Four nested compression springs help lift a robot's arm. Their housing swings about 34° on two side pivots while a rod is drawn out of its front.

From the crossing of pivot axis and spring axis:
- Springs are 296, 250, 204 and 162 mm outside. Their front ends bear at 343, 348, 353 and 358 mm forward, and each must stay within 5 mm of centre.
- They push forward with up to 36.4 kN, cycling all day.
- Pivot shafts: 50 mm, each drawn in by a central M16 screw, shoulder faces at ±184 mm. Each carries half the load, 30 mm outside its face.
- Rod guide: 100 mm spigot, front face at 376 mm, six M8 on a 128 mm circle.
- Rear closing plate at −85 mm: eight M12, 168 mm from the axis, in four pairs. With the rod unpinned, the springs press on this plate with 19.4 kN, and it then comes off only in a press.
- The housing hangs in a 380 mm wide cradle.
- The springs run in grease, filled through an M12×1.5 plug on top, 150 mm forward. Expanding plugs close the ten 8 mm holes by which the casting is clamped for machining.
- 300 a year.

The springs load the front wall and the pivots hold the barrel near its rear end, so the barrel between them is in tension. A 330 mm barrel with a 306 mm bore has 12 mm walls, and 36.4 kN over about 12,000 mm² is only 3 MPa. The bore leaves 5 mm round the largest spring.

The front wall takes the real work. It is 30 to 32 mm thick under the outer spring and steps down to 18 mm under the inner one. Each of the three inner springs sits in a shallow recess 3 mm wider than itself, which centres it without extra rings; the bore keeps the outer one within its 5 mm.

Ductile iron is sand cast lying down, on a core supported at both ends. The side bosses, rear flange and front wall come with the barrel, where a weldment would put seams under the cycling load. The outer faces square to the spring axis stand upright in the mould, up to 184 mm from the parting, and so do the ends of the side bosses. Left square, they would drag on the sand as the pattern is drawn, so they lean in by 1°, which is 3.2 mm over 184 mm. The unmilled face of the front wall runs from 375 mm at the parting to about 372 mm at its upper and lower edges. On the milled faces the slope comes on top of 3 mm of stock: up to 3.3 mm on the rear face, 1.5 mm on the rod guide's seat and 1 mm on the pivot faces.

Milling finishes the two end faces, the guide bore and both pivot faces. Each pivot shaft sits in a 12 mm deep socket and is clamped by its M16 screw against the load outside the face. The rear flange is 38 to 41 mm deep for the M12 threads, deepest at the parting.

The model, in CadQuery:

```python
"""Balancer housing."""

import math
import cadquery as cq

DRAFT = math.tan(math.radians(1))  # of outer faces that stand upright in the mould
PITCH = 1.75  # of the end plate screws


def polar(radius, angle, centre=(0, 0)):
    return centre[0] + radius * math.cos(math.radians(angle)), centre[1] + radius * math.sin(math.radians(angle))


BALANCER_D, BALANCER_REAR, BALANCER_FRONT = 330, -85, 376
EAR_GAP = 192
END_SCREWS = [polar(168, 90 * k + a) for k in range(4) for a in (-1, -23)]
END_OUTLINE = [(*p, 16) for p in END_SCREWS] + [(*polar(30, 90 * k + 33), 140) for k in range(4)]
SPRING_SEAT = 358
SEAT_STEP = 5
SPRINGS = {"Outer spring": (20, 296, 5.75, 880), "Second spring": (20, 250, 6, 680),  # wire, outside, coils, free length
           "Third spring": (18, 204, 7, 600), "Inner spring": (15, 162, 9, 585)}
SPRING_SEATS = {name: SPRING_SEAT - k * SEAT_STEP for name, k in zip(SPRINGS, (3, 2, 1, 0))}


def hull(workplane, outline):
    """Draws a taut band round the circles (u, v, radius)."""
    ring = sorted(outline, key=lambda c: math.atan2(c[1], c[0]))
    pairs = list(zip(ring, ring[1:] + ring[:1]))
    normals = [math.degrees(math.atan2(b[1] - a[1], b[0] - a[0]) - math.acos((a[2] - b[2]) / math.dist(a[:2], b[:2]))) for a, b in pairs]
    band = workplane.moveTo(*polar(ring[0][2], normals[-1], ring[0]))
    for (a, b), before, after in zip(pairs, normals[-1:] + normals, normals):
        middle = before + (after - before) % 360 / 2
        band = band.threePointArc(polar(a[2], middle, a), polar(a[2], after, a))
        band = band.lineTo(*polar(b[2], after, b))
    return band.close()


LEAD_IN, DRILL_POINT = 0.8, 0.3  # chamfer of a fitting bore; a 118 degree point's length in diameters


def leaned(level):
    """What lies behind a front face at the level. It holds at the mould's parting, z = 0; above and below it the face leans in by the draft."""
    high = 200
    rear, top = 2 * BALANCER_REAR, level - high * DRAFT
    section = [(rear, -high), (top, -high), (level, 0), (top, high), (rear, high)]
    return cq.Workplane("YZ").polyline(section).close().extrude(500, both=True)


back = 26 * math.tan(math.radians(22.5))  # from the corner to the ends of its rounding
corner = BALANCER_FRONT - 17
barrel = (
    cq.Workplane("XY")
    .moveTo(0, BALANCER_REAR)
    .lineTo(BALANCER_D / 2, BALANCER_REAR)
    .lineTo(BALANCER_D / 2, corner - back)
    .tangentArcPoint((BALANCER_D / 2 - back * math.sqrt(0.5), corner + back * math.sqrt(0.5)), relative=False)
    .lineTo(296 / 2, BALANCER_FRONT)
    .lineTo(0, BALANCER_FRONT)
    .close()
    .revolve(360, (0, 0, 0), (0, 1, 0))
    .intersect(leaned(BALANCER_FRONT - 1))  # only the front wall; the flange covers the rear
)

# the rod guide's seat
guide_boss = (
    cq.Workplane("XY")
    .polyline([(0, BALANCER_FRONT - 10), (93, BALANCER_FRONT - 10), (83, BALANCER_FRONT), (0, BALANCER_FRONT)])
    .close()
    .revolve(360, (0, 0, 0), (0, 1, 0))
)

# rear flange
flange = (
    hull(cq.Workplane("XZ", origin=(0, BALANCER_REAR, 0)), END_OUTLINE)
    .extrude(-42)
    .intersect(leaned(BALANCER_REAR + 41))
)

# side bosses
PIVOT_FACE = EAR_GAP - 8
pivot_r = 48 + (EAR_GAP - 3 - PIVOT_FACE) * (65 - 48) / (EAR_GAP - 3 - 145)
side_bosses = (
    cq.Workplane("XY")
    .polyline([(-PIVOT_FACE, 0), (-PIVOT_FACE, pivot_r), (-145, 65), (145, 65), (PIVOT_FACE, pivot_r), (PIVOT_FACE, 0)])
    .close()
    .revolve(360, (0, 0, 0), (1, 0, 0))
)

outside = barrel.union(guide_boss).union(flange).union(side_bosses)

# room for the springs, with the guide seat in front
seat = SPRING_SEATS["Outer spring"]
room = (
    cq.Workplane("XY")
    .moveTo(0, BALANCER_REAR - 40)
    .lineTo(153, BALANCER_REAR - 40)
    .lineTo(153, seat - 4)
    .tangentArcPoint((153 - 4, seat), relative=False)
)
for name, seat in list(SPRING_SEATS.items())[1:]:  # each centres its spring
    r = (SPRINGS[name][1] + 3) / 2
    room = room.lineTo(r, seat - SEAT_STEP).lineTo(r, seat)
room = (
    room.lineTo(50, SPRING_SEAT)
    .lineTo(50, BALANCER_FRONT - LEAD_IN)
    .lineTo(50 + LEAD_IN, BALANCER_FRONT)
    .lineTo(0, BALANCER_FRONT)
    .close()
    .revolve(360, (0, 0, 0), (0, 1, 0))
)

casting = outside.cut(room)

# end plate screws
drill = 12 - PITCH
floor = BALANCER_REAR + 26
end = floor + 2 * PITCH
end_screw = (
    cq.Workplane("XY")
    .polyline([(0, BALANCER_REAR), (6, BALANCER_REAR), (6, floor), (drill / 2, floor), (drill / 2, end), (0, end + DRILL_POINT * drill)])
    .close()
    .revolve(360, (0, 0, 0), (0, 1, 0))
)
for u, v in END_SCREWS:
    casting = casting.cut(end_screw.translate((u, 0, v)))

# guide screws
front = cq.Workplane("XZ", origin=(0, BALANCER_FRONT, 0))
casting = casting.cut(front.polarArray(128 / 2, 0, 360, 6).circle(4).extrude(BALANCER_FRONT - SPRING_SEAT + 3))

# pivot sockets and screws
socket = PIVOT_FACE - 12
pivots = (
    cq.Workplane("XY")
    .polyline([
        (-PIVOT_FACE, 0), (-PIVOT_FACE, 25 + LEAD_IN), (-PIVOT_FACE + LEAD_IN, 25), (-socket, 25), (-socket, 8),
        (socket, 8), (socket, 25), (PIVOT_FACE - LEAD_IN, 25), (PIVOT_FACE, 25 + LEAD_IN), (PIVOT_FACE, 0),
    ])
    .close()
    .revolve(360, (0, 0, 0), (1, 0, 0))
)
casting = casting.cut(pivots)

# clamping holes
BARREL_CLAMPING = [(100, -70), (330, -70), (330, -20)]
front = cq.Workplane("XZ", origin=(0, BALANCER_FRONT, 0))
casting = casting.cut(front.polarArray(224 / 2, 45, 360, 4).circle(4).extrude(BALANCER_FRONT - SPRING_SEAT + 2 * SEAT_STEP + 1))
casting = casting.cut(cq.Workplane("YZ").pushPoints(BARREL_CLAMPING).circle(4).extrude(166, both=True))

# oil plug
GREASE_PLUG = (0, 150, BALANCER_D / 2)
casting = casting.cut(cq.Workplane("XY", origin=GREASE_PLUG).circle(6).extrude(-16))

result = casting
```
